A side brush sweeps dirt from the skirting board into a cleaning robot's path. Design its hub. Datum: the brush's axis on the floor, z up.

It carries three nylon tufts, 1.2 thick and 4.4 wide at the hold, which start at radius 19, z 7, and slope to the floor at radius 75. The shaft comes down from above as a slit hexagon, 4.5 across flats, from z 14.5 to 9.9; below it two sprung barbs reach radius 2.7 at z 9.4 and end at z 8.1. Above the hexagon the shaft is round, 5.3 across, and its shoulder stops the hub. The hub turns in a dish whose roof is at z 15.5 to radius 14, rounds down to z 14.5 at radius 20 and falls to z 7.5 at radius 30. Drive: 150 rpm, 0.1 N m at most. Hair will wind round it, so the owner must be able to pull it off by hand and push it back. 100,000 a year.

The owner pulls this piece off many times, so I choose PA6, which is tough and wears slowly at the socket.

The middle is a shallow cup, 22 across, open upward, with a floor that thins from 2 mm at the middle to 1.7 mm at the wall. In it stands a socket, 4.64 across flats, that takes the hexagon's torque. The socket ends at z 10, and a recess below it makes room for the barbs. They catch under the socket's edge by about 0.4 mm each; their sloping shoulders give way to a firm pull.

Three arms, 7.2 wide, run out to radius 27 and slope down with the dish, about 1 mm clear of it at their tips. Each has a slot, 4.5 wide and open below, in which a tuft is bonded at its slope of 7°. So the arm backs the tuft over its first 8 mm. At 0.1 N m a single tip pushes with only 1.3 N.

CAD program (CadQuery, mm):

```python
"""Brush hub."""

import math
import cadquery as cq

FIT_DRAFT = 0.53
BRUSH_HEX = 4.5
BRUSH_R = 75


def polar(r, angle):
    """A point at radius r, at that angle from -y toward +x."""
    return r * math.sin(math.radians(angle)), -r * math.cos(math.radians(angle))


def hexagon(flats):
    return [polar(flats / math.sqrt(3), 60 * k) for k in range(6)]


BRISTLE_ROOT, BRISTLE_TIP = (19, 7), (BRUSH_R, 0.2)


def bristle_profile(thick=1.2, drop=0.0):
    (a, b), (c, d) = BRISTLE_ROOT, BRISTLE_TIP
    return [(-a, b - drop), (-a, b + thick), (-c, d + thick), (-c, d - drop)]


arm = (
    cq.Workplane("YZ")
    .polyline([(-9, 8.6), (-9, 12), (-18, 11.4), (-27, 8.4), (-27, 5.8), (-18, 6.9), (-15, 8.6)])
    .close()
    .extrude(3.6, both=True)
    .cut(cq.Workplane("XY").circle(19.4 / 2).extrude(20))
)
bristle = cq.Workplane("YZ").polyline(bristle_profile(drop=3)).close().extrude(2.25, both=True)
socket = (
    cq.Workplane("XY", origin=(0, 0, 14.5))
    .polyline(hexagon(BRUSH_HEX + 0.14))
    .close()
    .extrude(-5, taper=FIT_DRAFT)
)

section = (
    cq.Sketch()
    .polygon([
        (1.5, 10), (2.85, 10), (2.9, 8), (10.8, 8.4), (11, 14),
        (9.3, 14), (9.1, 10), (4.4, 10), (4.3, 14.4), (1.5, 14.4), (1.5, 10),
    ])
    .vertices(cq.selectors.NearestToPointSelector((10.8, 8.4, 0)))
    .fillet(2)
)
hub = cq.Workplane("XZ").placeSketch(section).revolve(360, (0, 0, 0), (0, 1, 0))
for k in range(3):
    hub = hub.union(arm.rotate((0, 0, 0), (0, 0, 1), 120 * k))
hub = hub.cut(socket)
for k in range(3):
    hub = hub.cut(bristle.rotate((0, 0, 0), (0, 0, 1), 120 * k))

result = hub
```
